The upper shell of a child's one-hand remote guides five keys and carries their board. From the handle's end, the centreline and the underside: the lower shell meets it 17.3 up, 114 long, about 42 wide along the handle and 63 at the head, with screws at 9 on the centreline and at 85, 24.5 to either side. The lower shell's lip stands 0.8 above the seam, 0.85 in from the skin. Glued trims on both flanks put 3 mm pegs into the seam at 21.5, 45.5 and 95. Round 86, two keys 12.8 wide reach 11.2 fore and aft, and two 21.3 long reach 19.5 sideways; their flanges stand out 0.9, with tops 39 up. A round key of 8.5 sits at 54, its flange's top 33.8 up. The board's upper face is 27.2 up, with holes at 62 and 100.5, 9 to either side. A 3 mm lamp stands at 102.5, and a 5 mm lamp points forward at seam height, its flange from 107.5 to 108.5. Thumbs press hard; 100,000 a year.

A hollow shell with bosses, guides and openings in one piece is a job for moulded ABS, 1.6 mm thick at the seam. The head's top is cut flat 41 mm up, so that four keys share one plane and one roof to stop their flanges.

Key openings are 0.2 mm larger all round, and the mould's halves shut in them, so they need no slides. The handle is lower than the head. A collar therefore hangs down round the fifth key and ends at 34.2, giving its flange the same 0.4 mm of play.

Four bosses hold the board right under the keys, and three take the lower shell's screws. With pilot holes 12 mm deep or less, all seven would be solid above them, for up to 8 mm, and 5 mm of plastic behind so thin a skin leaves sink marks on the top. The pilots therefore run on to the skin, and only rings up to 2 mm thick stand behind it. These are still thicker than the skin, so faint marks may remain, to be looked for on the first mouldings. The forward lamp lies in a half-round seat at the seam, between two ribs that trap its flange; the lower shell closes it.

The part in CadQuery (millimetres):

```python
"""Remote top."""

import math
import cadquery as cq

WALL, THINNING = 1.6, 0.4  # shells are this thick at their seams, and thinner by so much at their crests
RIB = 1.3
DRAFT = 0.6  # degrees, on ribs, bosses and bores
SKIN_DRAFT = 1.5
LIP_HEIGHT, REBATE_INSET = 0.8, 0.8  # stepped seam of the shells
RUN = 0.2  # running clearance: on a peg's diameter, and all round a key
FAR = 70  # a feature that runs on to the wall
PILOT_D = 1.85
BOSS_D = 5
BOARD = 1.2
REMOTE_ROWS = [(0, 20.5, 34), (22, 21, 35), (42, 21, 36), (54, 21.5, 37), (68, 28.5, 42), (84, 31.5, 43.5), (114, 31, 43)]
REMOTE_FULLNESS, REMOTE_SEAM, REMOTE_BELLY, REMOTE_BUTT, REMOTE_NOSE = 3.4, 17.3, 0.6, 11, 27
REMOTE_SCREWS = [(9, 0), (85, 24.5), (85, -24.5)]
KEYPAD_X = 86
KEYPAD_Z = 41
KEY_FLANGE = (0.9, 1.1)
SIDE_KEY, ARROW_KEY, DANCE_KEY_X, DANCE_KEY_D, DANCE_KEY_Z = (9, 19.5, 10), (6.4, 3, 11), 54, 8.5, (34.2, 38.2)
REMOTE_BOARD_Z = 26
REMOTE_BOARD_SCREWS = [(x, y) for x in (62, 100.5) for y in (9, -9)]
INDICATOR_X, INDICATOR_Z = 102.5, 33.6
GRIP_AT = (33.5, 29.5)
CHEEK_AT = (92, 18)
PEG_D = 3


def slope(degrees):
    return math.tan(math.radians(degrees))


def rod(start, end, d, draft):
    """A round bar of diameter d at start, which widens toward end by the draft."""
    start = cq.Vector(start)
    way = cq.Vector(end) - start
    return cq.Workplane(obj=cq.Solid.makeCone(d / 2, d / 2 + way.Length * slope(draft), way.Length, start, way))


def notch(start, end, d):
    """A round seat from start to end whose sides run straight on down, across the seam."""
    way = cq.Vector(end) - cq.Vector(start)
    plane = cq.Plane(origin=start, xDir=cq.Vector(0, 0, 1).cross(way), normal=way)
    return (
        cq.Workplane(plane)
        .moveTo(d / 2, -3)
        .lineTo(d / 2, 0)
        .threePointArc((0, d / 2), (-d / 2, 0))
        .lineTo(-d / 2, -3)
        .close()
        .extrude(way.Length)
    )


def hollow_boss(x, y, z):
    """A boss whose pilot runs on to the wall with it, so that no solid mass stands behind the skin."""
    hole = rod((x, y, z - 1), (x, y, z + FAR + 1), PILOT_D, -DRAFT)
    lead_in = rod((x, y, z + 0.4), (x, y, z - 0.1), PILOT_D - 0.2, 45)
    return rod((x, y, z), (x, y, z + FAR), BOSS_D, DRAFT).cut(hole.union(lead_in))


def section(x, y0, y1, z1, n, mid, lean):
    """The upper outline across X at x: y0 to y1 wide at height mid, up to z1. n: 2 is an ellipse, 6 nearly square."""
    y, half, high = (y0 + y1) / 2, (y1 - y0) / 2, z1 - mid
    inward = min(lean * high, 0.6 * half)
    fine = []
    for k in range(401):
        t = k * math.pi / 400
        rise = abs(math.sin(t)) ** (2 / n) if 0 < k < 400 else 0
        across = math.copysign(abs(math.cos(t)) ** (2 / n), math.cos(t))
        fine.append(cq.Vector(x, y + (half - inward * rise) * across, mid + high * rise))
    run = [0]
    for a, b in zip(fine, fine[1:]):
        run.append(run[-1] + (b - a).Length)
    points = [fine[0]]
    for k in range(1, 12):
        s = run[-1] * k / 12
        i = max(j for j in range(400) if run[j] <= s)
        points.append(fine[i] + (fine[i + 1] - fine[i]) * ((s - run[i]) / (run[i + 1] - run[i])))
    points.append(fine[-1])
    ways = [cq.Vector(0, -inward, way * high).normalized() * (run[-1] / 12) for way in (1, -1)]
    arch = cq.Edge.makeSpline(points, tangents=ways, parameters=list(range(13)), scale=False)
    return cq.Wire.assembleEdges([arch, cq.Edge.makeLine(cq.Vector(x, y0, mid), cq.Vector(x, y1, mid))])


def rounded(row, depth, how):
    """Rows that close an end over depth: as a "dome", or "flat" with an edge of that radius."""
    x, y0, y1, z0, z1, n, mid = row
    y, rows = (y0 + y1) / 2, []
    for f in (0.15, 0.22, 0.3, 0.4, 0.5, 0.6, 0.7, 0.8, 0.87, 0.93, 0.97, 0.99, 1):
        shrink, edge = (f, 0) if how == "dome" else (1, abs(depth) * (1 - f))
        rows.append((x + depth * (1 - math.sqrt(1 - f * f)), y + (y0 - y) * shrink + edge, y + (y1 - y) * shrink - edge, mid + (z0 - mid) * shrink + edge, mid + (z1 - mid) * shrink - edge, n, mid))
    return rows


def even(rows, count=24):
    """Rows at even steps, on curves that pass through the given ones without overshooting them."""
    steps = [math.hypot(b[0] - a[0], max(abs(v - u) for u, v in zip(a[1:5], b[1:5]))) for a, b in zip(rows, rows[1:])]
    rates = [[(v - u) / h for u, v in zip(a, b)] for a, b, h in zip(rows, rows[1:], steps)]
    slopes = [rates[0], *([2 * p * q / (p + q) if p * q > 0 else 0 for p, q in zip(a, b)] for a, b in zip(rates, rates[1:])), rates[-1]]
    out = []
    for i in range(count):
        s, k = i * sum(steps) / (count - 1), 0
        while k < len(steps) - 1 and s > steps[k]:
            s, k = s - steps[k], k + 1
        t, h = s / steps[k], steps[k]
        out.append([(1 + 2 * t) * (1 - t) ** 2 * a + t * (1 - t) ** 2 * h * p + t * t * (3 - 2 * t) * b + t * t * (t - 1) * h * q for a, b, p, q in zip(rows[k], rows[k + 1], slopes[k], slopes[k + 1])])
    return out


def end_draft(x, way, mid):
    """What draft takes off a flat end at x, from which the body lies along way; it leans away from the seam at height mid."""
    face = [(x + way * (0.03 + slope(DRAFT) * h), mid + h) for h in (-3, FAR)]
    corners = [*face, (x - way * 5, mid + FAR), (x - way * 5, mid - 3)]
    return cq.Workplane("XZ").polyline(corners).close().extrude(FAR, both=True)


def lofted(rows, start, end, inset=0, past=0):
    """The upper half of a smooth solid through rows (x, y0, y1, z0, z1, n, mid), inset from its skin. start and end: (depth, how).
    It reaches past the seam at mid by that much."""
    around = [(rows[max(k - 1, 0)], rows[min(k + 1, len(rows) - 1)]) for k in range(len(rows))]
    rows = [(r[0], *(r[i] + inset * math.hypot(1, (b[i] - a[i]) / (b[0] - a[0])) * (1 if i % 2 else -1) for i in range(1, 5)), *r[5:]) for r, (a, b) in zip(rows, around)]
    for way, (depth, how) in ((1, start), (-1, end)):
        first, rest = (rows[0], rows[1:]) if way > 0 else (rows[-1], rows[-2::-1])
        first = (first[0] + way * inset, *first[1:])
        rows = (rounded(first, way * (depth - inset), how) + rest)[::way]
    rows = [(*r[:6], r[6] - past) for r in even(rows)]
    around = [(rows[max(k - 1, 0)], rows[min(k + 1, len(rows) - 1)]) for k in range(len(rows))]
    steep = [min(math.hypot(1, max(abs(b[1] - a[1]), abs(b[2] - a[2])) / (b[0] - a[0])), 3) for a, b in around]
    wires = [section(x, y0, y1, z1, n, mid, slope(SKIN_DRAFT) * s) for (x, y0, y1, _, z1, n, mid), s in zip(rows, steep)]
    body = cq.Workplane(obj=cq.Solid.makeLoft(wires))
    for way, row in ((1, rows[0]), (-1, rows[-1])):
        body = body.cut(end_draft(row[0], way, row[6] + past))
    return body


def beyond(start):
    """All that lies above the height start."""
    return cq.Workplane("XY", origin=(0, 0, start)).box(600, 600, 150, centered=(True, True, False))


def remote_skin(inset=0, past=0):
    rows = [(x, -half, half, REMOTE_BELLY, top, REMOTE_FULLNESS, REMOTE_SEAM) for x, half, top in REMOTE_ROWS]
    return lofted(rows, (REMOTE_BUTT, "flat"), (REMOTE_NOSE, "dome"), inset, past)


def side_key_outline(grow):
    inner, outer, half = SIDE_KEY
    outline = (
        cq.Workplane()
        .moveTo(half + 1, inner)
        .threePointArc((0, outer), (-half - 1, inner))
        .close()
        .val()
    )
    return outline.fillet2D(2, outline.Vertices()).offset2D(grow)[0]


def arrow_key_outline(grow):
    half, inner, outer = ARROW_KEY
    outline = (
        cq.Workplane()
        .moveTo(inner - 1.2, half)
        .threePointArc((inner + 1.2, 0), (inner - 1.2, -half))
        .lineTo(outer - 2.4, -half)
        .lineTo(outer + 0.3, 0)
        .lineTo(outer - 2.4, half)
        .close()
        .val()
    )
    return outline.fillet2D(1.6, outline.Vertices()).offset2D(grow)[0]


def keypad(grow, z, height):
    """The room of the side keys and arrow keys, grown all round, from z up."""
    keys = cq.Workplane().add([side_key_outline(grow), arrow_key_outline(grow)]).toPending().extrude(height)
    return keys.union(keys.rotate((0, 0, 0), (0, 0, 1), 180)).translate((KEYPAD_X, 0, z))


def emitter_seat():
    """Where the flange of the infrared lamp lies in the nose."""
    return REMOTE_ROWS[-1][0] - 6.5


def trim_pegs():
    return [GRIP_AT[0] - 12, GRIP_AT[0] + 12, CHEEK_AT[0] + 3]


def remote_half_width(skin, x):
    points = [edge.positionAt(k / 400) for edge in skin.edges().vals() for k in range(401)]
    return max(p.y for p in points if abs(p.x - x) < 0.5)


def remote_seats(skin):
    """What the seam leaves open for the infrared lamp and the pegs of the trims."""
    seats = [notch((emitter_seat() + 0.5, 0, REMOTE_SEAM), (emitter_seat() + 10, 0, REMOTE_SEAM), 5.1)]
    for x in trim_pegs():
        y = remote_half_width(skin, x) - WALL - 0.8
        seats += [notch((x, s * y, REMOTE_SEAM), (x, s * FAR, REMOTE_SEAM), PEG_D + RUN) for s in (1, -1)]
    return seats


def emitter_ribs():  # either side of the lamp's flange
    x, grow, root = emitter_seat(), FAR * slope(DRAFT), REMOTE_SEAM + FAR
    seat = notch((x - 3, 0, REMOTE_SEAM), (x + 0.5, 0, REMOTE_SEAM), 4)
    breadth = (
        cq.Workplane("YZ")
        .polyline([(-5, REMOTE_SEAM), (5, REMOTE_SEAM), (5 + grow, root), (-5 - grow, root)])
        .close()
        .extrude(2 * FAR)
    )
    ribs = []
    for x0, x1 in ((x - 0.15 - RIB, x - 0.15), (x + 1.15, x + 1.15 + RIB)):
        rib = (
            cq.Workplane("XZ")
            .polyline([(x0, REMOTE_SEAM), (x1, REMOTE_SEAM), (x1 + grow, root), (x0 - grow, root)])
            .close()
            .extrude(FAR, both=True)
        )
        ribs.append(rib.intersect(breadth).cut(seat))
    return ribs


bosses = [hollow_boss(x, y, REMOTE_SEAM) for x, y in REMOTE_SCREWS]
bosses += [hollow_boss(x, y, REMOTE_BOARD_Z + BOARD) for x, y in REMOTE_BOARD_SCREWS]
collars = [
    rod((DANCE_KEY_X, 0, DANCE_KEY_Z[0]), (DANCE_KEY_X, 0, FAR), DANCE_KEY_D + 3.4, DRAFT),
    rod((INDICATOR_X, 0, INDICATOR_Z + 1), (INDICATOR_X, 0, FAR), 5.6, DRAFT),
]

# the hollow, with the rebate for a lip; ribs and bosses are left standing in its room
room = remote_skin(REBATE_INSET, 0.15).cut(beyond(REMOTE_SEAM + LIP_HEIGHT + 0.1))
room = room.union(remote_skin(WALL, LIP_HEIGHT + THINNING + 0.3).translate((0, 0, THINNING)))
for rib in [*emitter_ribs(), *collars, beyond(KEYPAD_Z - WALL), *bosses]:
    room = room.cut(rib)

skin = remote_skin()
top = skin.cut(room).cut(beyond(KEYPAD_Z))
for seat in remote_seats(skin):
    top = top.cut(seat)

key_base = DANCE_KEY_Z[0] - 1
top = top.cut(keypad(RUN, key_base, 12))
top = top.cut(cq.Workplane("XY", origin=(DANCE_KEY_X, 0, key_base)).circle(DANCE_KEY_D / 2 + RUN).extrude(12))
top = top.cut(cq.Workplane("XY", origin=(INDICATOR_X, 0, key_base)).circle(1.55).extrude(12))
top = top.cut(keypad(KEY_FLANGE[0] + RUN, KEYPAD_Z - WALL - 3, 3))  # room for the keys' flanges

result = top
```
